Design the beam that carries a front and a rear wheel on one side of a delivery robot and rocks on a cross shaft. Datum: the shaft's axis at the beam's centre line; x outboard, y along the beam, z up.

- Shaft: two flanged bushes, 32 mm outside, pressed in from either side. Up to 78 mm is free between their flanges, and shims take up what is left.
- Wheel knuckles: 67.4 mm square tenons, 40 long, corners rounded to 5.5 mm, with shoulders at y = ±272. Each takes four M8 screws, two from above and two from below, at x = ±21, y = ±252.
- Steering motor: 60 mm across, 112 long, upright at y = 62, shaft down; 40 mm pilot, four M5 on a 52 mm circle. A washer turns at z = -39.
- Stop post under the beam: M8 at (-2.7, 18.6).
- M6 studs on top: springs at (9, ±160), bump stops at (-17, ±225).
- M4 screws: lead clips on top at (18, ±222), steering encoder underneath at (2.5, 102.9) and (3.2, 114.9).

Each wheel pushes up with as much as 800 N at y = ±330, x = 150. Outdoors, salt. We need 2,000 a year.

The wheels stand 150 mm outboard, so each twists the beam with 120 N m as well as bending it. A closed section suits that. I take 6061 square tube of 76.2 mm with a 4.76 mm wall, sawn to 544 mm: it fits between the bush flanges, and its 66.7 mm bore lets the 60 mm motor stand inside.

The motor drops in through a 62 mm hole on top and rests on the lower wall. This is the weakest section. It sees 800 N x 0.268 m = 214 N m, and with about 12,400 mm³ left that is 17 MPa from bending. The twist comes on top and is still to be tested.

Extruded tube is too uneven inside for a fit, so both ends are milled to 67.5 mm square, 41 deep, for the tenons. A 15 mm hole above the stop post lets a key reach its screw from the top. All the other holes are milled from three sides, then the beam is powder-coated. Sockets, bush bores, motor seat and threads are masked for that: a coat of 0.08 mm on each face would use up the tenons' 0.1 mm of play.

Rain and salt spray get in round the motor and through the 15 mm hole, and screws and the motor's pilot fill the holes below, so without a drain water would stand round the motor's foot. The lower wall therefore has two 8 mm drain holes, at (0, ±200), one to either side of the motor. They stop 27 mm short of the sockets, and the bending there is 800 N x 0.13 m = 104 N m, half of what the motor's section sees.

The part in build123d (millimetres):

```python
"""Side beam. The brief's datum lies at (152, 0, 205) here; the axes point the same way."""

import math
from build123d import *

X, Y, Z = Vector(1, 0, 0), Vector(0, 1, 0), Vector(0, 0, 1)
BOTH = (-1, 1)
CLEAR = {3: 3.4, 4: 4.5, 5: 5.5, 6: 6.6, 8: 9, 10: 11}


def polar(r, angle, *rest):
    return (r * math.cos(math.radians(angle)), r * math.sin(math.radians(angle)), *rest)


def ring_of(r, count, z, first=0):
    return [polar(r, first + 360 * k / count, z) for k in range(count)]


WHEELBASE = 660
KINGPIN_X, KINGPIN_Y = 196, WHEELBASE / 2
LEVER_R = 45
STEER = (-30, 60)  # toe-out, toe-in
BEAM, BEAM_WALL, BEAM_CORNER, BEAM_X, BEAM_Z, BEAM_END = 76.2, 4.763, 3, 152, 205, 272
BEAM_TOP, BEAM_UNDER = BEAM_Z + BEAM / 2, BEAM_Z - BEAM / 2
SOCKET = 67.5
SOCKET_R = 5
TENON = 40
KNUCKLE_PORTS = [(BEAM_X - KINGPIN_X + s * 21, BEAM_END - KINGPIN_Y - TENON / 2) for s in BOTH]
SERVO_Y = 62
SERVO_D = 60
SERVO_PILOT = 40
SERVO_SCREWS = [(BEAM_X + x, SERVO_Y + y, z) for x, y, z in ring_of(26, 4, BEAM_UNDER, 45)]
CRANK_ANGLES = (166, -23)
CRANK_HUB_R, CRANK_TIP, CRANK_HALF = 28, LEVER_R + 10.5, (20, 10)
SERVO_SUNK = 11.3
ENCODER_GAP = 1
ENCODER_HOLES = [(CRANK_HUB_R + ENCODER_GAP + x, 0, 0) for x in (12, 24)]
STOP_POST, STOP_ACCESS, STOP_ARMS = (28, 16.5), 15, (CRANK_ANGLES[0] + STEER[1], CRANK_ANGLES[1] + STEER[0] + 360)
CRANK_TAPER = math.atan2(CRANK_HALF[0] - CRANK_HALF[1], CRANK_TIP)
STOP_R = (STOP_POST[0] / 2 + CRANK_HALF[0] * math.cos(CRANK_TAPER)) / math.sin(math.radians(STOP_ARMS[1] - STOP_ARMS[0]) / 2 + CRANK_TAPER)
STOP_POST_AT = tuple(Vector(BEAM_X, SERVO_Y, BEAM_UNDER) + polar(STOP_R, sum(STOP_ARMS) / 2))
ENCODER_ANGLE = sum(STOP_ARMS) / 2 - 180
ENCODER_SCREWS = [tuple(Vector(BEAM_X, SERVO_Y, BEAM_UNDER) + polar(r, ENCODER_ANGLE)) for r, _, _ in ENCODER_HOLES]
LEAD_CLIPS = [(BEAM_X + 18, s * 222, BEAM_TOP) for s in BOTH]
BUSH_D = 32
SPRING_AT = (161, 160)
BUMP_STOPS = [(BEAM_X - 17, s * 225, BEAM_TOP) for s in BOTH]
DRAINS, DRAIN_D = [(BEAM_X, s * 200, BEAM_UNDER) for s in BOTH], 8  # for rain that gets in round the motor


def outline(points):
    """A face with corners (x, y), or (x, y, radius) where they are round."""
    corners, edges, ends = [Vector(p[0], p[1]) for p in points], [], []
    for k, p in enumerate(points):
        at, radius = corners[k], p[2] if len(p) > 2 else 0
        back, on = (corners[k - 1] - at).normalized(), (corners[(k + 1) % len(points)] - at).normalized()
        half = math.radians(back.get_angle(on)) / 2
        run = radius / math.tan(half) if radius else 0
        middle = at + (back + on).normalized() * (radius / math.sin(half) - radius) if radius else None
        ends.append((at + back * run, middle, at + on * run))
    for (start, middle, end), (following, _, _) in zip(ends, ends[1:] + ends[:1]):
        if middle is not None:
            edges.append(Edge.make_three_point_arc(start, middle, end))
        if (following - end).length > 1e-6:
            edges.append(Edge.make_line(end, following))
    face = Face(Wire(edges))
    return face if face.normal_at().Z > 0 else -face


def rect(x0, x1, y0, y1, r=0):
    return outline([(x0, y0, r), (x1, y0, r), (x1, y1, r), (x0, y1, r)])


def centred(x, y, w, h, r=0):
    return rect(x - w / 2, x + w / 2, y - h / 2, y + h / 2, r)


def across(axis, at):
    """The sketch plane square to an axis: (y, z) across x, (x, z) across y, (x, y) across z."""
    return {"x": Plane.YZ.offset(at), "y": Plane.XZ.offset(-at), "z": Plane.XY.offset(at)}[axis]


def slab(axis, sketch, start, end, mode=Mode.ADD):
    """Extrudes a sketch along an axis, from one coordinate to another."""
    way = {"x": X, "y": Y, "z": Z}[axis] * math.copysign(1, end - start)
    return extrude(across(axis, start) * sketch, amount=abs(end - start), dir=way, mode=mode)


def pins(points, way, d, length, mode=Mode.ADD):
    add([Solid.make_cylinder(d / 2, length, Plane(Vector(p), z_dir=way)) for p in points], mode=mode)


def holes(points, way, d, depth):
    pins(points, way, d, depth, Mode.SUBTRACT)


def punch(points, way, d, reach=4):
    """Holes through the sheet that lies at these points."""
    holes([Vector(p) - way * reach for p in points], way, d, 2 * reach)


def socket_section():
    return centred(BEAM_X, BEAM_Z, SOCKET, SOCKET, SOCKET_R)


BEAM_SCREWS = [(KINGPIN_X + x, s * (KINGPIN_Y + y)) for s in BOTH for x, y in KNUCKLE_PORTS]

inside = BEAM - 2 * BEAM_WALL
with BuildPart() as part:
    slab("y", centred(BEAM_X, BEAM_Z, BEAM, BEAM, BEAM_CORNER), -BEAM_END, BEAM_END)
    slab("y", centred(BEAM_X, BEAM_Z, inside, inside), -BEAM_END, BEAM_END, Mode.SUBTRACT)
    for s in BOTH:
        slab("y", socket_section(), s * BEAM_END, s * (BEAM_END - TENON - 1), Mode.SUBTRACT)
    punch([(BEAM_X, 0, BEAM_Z)], X, BUSH_D, BEAM)
    punch([(x, y, BEAM_Z) for x, y in BEAM_SCREWS], Z, CLEAR[8], BEAM)
    punch([(BEAM_X, SERVO_Y, BEAM_TOP)], Z, SERVO_D + 2, 6)
    punch([(BEAM_X, SERVO_Y, BEAM_UNDER)], Z, SERVO_PILOT + 0.25, 6)
    with Locations([Plane(p, z_dir=-Z) for p in SERVO_SCREWS]):
        CounterSinkHole(CLEAR[5] / 2, SERVO_SUNK / 2, BEAM_WALL, 90)
    punch([(SPRING_AT[0], s * SPRING_AT[1], BEAM_TOP) for s in BOTH] + BUMP_STOPS, Z, 6, 6)
    punch(LEAD_CLIPS + ENCODER_SCREWS, Z, 4, 6)
    punch([STOP_POST_AT], Z, CLEAR[8], 6)
    punch([(*STOP_POST_AT[:2], BEAM_TOP)], Z, STOP_ACCESS, 6)
    punch(DRAINS, Z, DRAIN_D, 6)

result = part.part
```
